Two rear pillars of an exhibit's overhead guard lean toward each other by 12 degrees, and need a tie at hand height, 1,280 mm above the floor. The pillars are 50 mm square, their axes are 1,250 mm apart at 960 mm above the floor, and the tie fits between their inner faces; visitors can reach it and push on its middle with 300 N. One is needed a year, for a heated hall.

At 1,280 mm the leaning faces are 1,062.8 mm apart, measured on the bar's centre line: 2 × (625 − 320 × tan 12° − 25 / cos 12°). The bar is sawn to that length with both ends cut at 12 degrees, so each lies flat on its pillar. The lower edge comes out 21.3 mm longer than the upper one. Square ends would leave an 11 mm wedge to fill with weld at each side.

The section is 50 × 50 × 2 tube in S235, as deep as the pillars, so front and back faces are flush and no edge catches a sleeve. A 300 N push in the middle gives 300 × 1,063 / 4 / 5,660 = 14 MPa, even with no help from the welded ends. Size therefore follows the pillars and not the load. The bar needs no holes or brackets.

The part in CadQuery (millimetres):

```python
"""Back bar, drawn along z from the middle of one end; +y is up when it is fitted, so the shorter edge lies there."""

import math
import cadquery as cq


def box(w, h, wall):
    """A stock hollow section."""
    return {"w": w, "h": h, "wall": wall, "r": 2 * wall}


def cos(degrees):
    return math.cos(math.radians(degrees))


def tan(degrees):
    return math.tan(math.radians(degrees))


FRAME_TUBE = box(50, 50, 2)
GUARD_X, KNEE_Z, GUARD_LEAN = 625, 960, 12
HALF_TUBE = FRAME_TUBE["w"] / 2
BACK_BAR_Z = 1280


def guard_gap(z):
    """The clear width between the leaning pillars at a height."""
    return 2 * (GUARD_X - (z - KNEE_Z) * tan(GUARD_LEAN) - HALF_TUBE / cos(GUARD_LEAN))


def bar(w, h, r, start, length):
    """A solid bar along z with rounded long edges."""
    return (
        cq.Workplane("XY", origin=(0, 0, start))
        .rect(w, h)
        .extrude(length)
        .edges("|Z")
        .fillet(r)
    )


def sawn(stock, length, bevel):
    """A length of stock along z; both ends are bevelled, so that the +y side is the shorter."""
    spare = 100
    w, h, wall, r = stock["w"], stock["h"], stock["wall"], stock["r"]
    tube = bar(w, h, r, -spare, length + 2 * spare).cut(
        bar(w - 2 * wall, h - 2 * wall, r - wall, -2 * spare, length + 4 * spare)
    )
    rise = h * tan(bevel)
    between_cuts = (
        cq.Workplane("YZ")
        .polyline([(-h, -rise), (h, rise), (h, length - rise), (-h, length + rise)])
        .close()
        .extrude(w, both=True)
    )
    return tube.intersect(between_cuts)


result = sawn(FRAME_TUBE, guard_gap(BACK_BAR_Z), GUARD_LEAN)
```
